Someone may put a finger into the gap beside the vehicle's centre deck, and a chain runs onto its idler close by. Please close off the idler's side. The only load is a hand's push.

Right side, with x from the middle plane, y rearward from mid-length and z from the floor:
- Idler: centre at y = 692, z = 100; it can be drawn back 24 mm to tension the chain. The chain's outside is 27 mm from the centre. The idler's axle ends at x = 80.2.
- Last guide post: inner face at x = 85, from y = 642.5 to 657.5, z = 27 to 125.
- End wall: front face at y = 745.
- A ledge lies outboard of x = 85, underside at z = 125.
- At full reach the chain anchor stands at y = 655 to 665, from z = 113 upward, with its side at x = 81. The carriage's foot behind it stays above z = 127.

The area is indoors and painted. We need 400 a year, left and right together.

Between the axle's end at x = 80.2 and the post's face at x = 85 there are 4.8 mm. A flat 4 mm plate fits there with 0.8 mm to spare, and that is stiff enough for a hand. I cut it by laser from S235 and weld it to the post's inner face and to the end wall.

It runs from the post to the end wall, so it still covers the idler when that is drawn right back. Its lower edge is at z = 66, 7 mm below the chain's lower run. Its top is at z = 125, level with the ledge's underside and 2 mm under the carriage's foot.

The anchor comes down to z = 113 and touches the plate's plane, so the front part is cut down to z = 108. The step is at y = 671, 6 mm behind the anchor at full reach. The plate is flat and has no holes, so one shape serves both sides.

The model, in CadQuery:

```python
"""Nip guard."""

import cadquery as cq

CENTRE_END = 745
REACH = 1230
POST_TOP = 125
POST_T = 15
POST_YS = (-650, -390, -130, 130, 390, 650)
NIP_T = 4
NIP_Z = 66
CHAIN_Z = 100
CARRIAGE_Y = -553
CARRIAGE_T = 12


def make_nip_guard():
    """Keeps a finger in the deck's gap from where the chain runs onto its idler; its step clears the chain anchor.
    Drawn lying flat: x and y here are the vehicle's y and z, and the thickness lies across the vehicle, from x = 81 to 85 on the right side."""
    front, step = POST_YS[-1] - POST_T / 2, CARRIAGE_Y - CARRIAGE_T + REACH + 6
    return (
        cq.Workplane("XY")
        .polyline([(front, NIP_Z), (CENTRE_END, NIP_Z), (CENTRE_END, POST_TOP), (step, POST_TOP), (step, CHAIN_Z + 8), (front, CHAIN_Z + 8)])
        .close()
        .extrude(NIP_T)
        .edges("|Z")
        .filter(lambda e: abs(e.Center().x - step) < 0.01)
        .fillet(3)
    )


result = make_nip_guard()
```
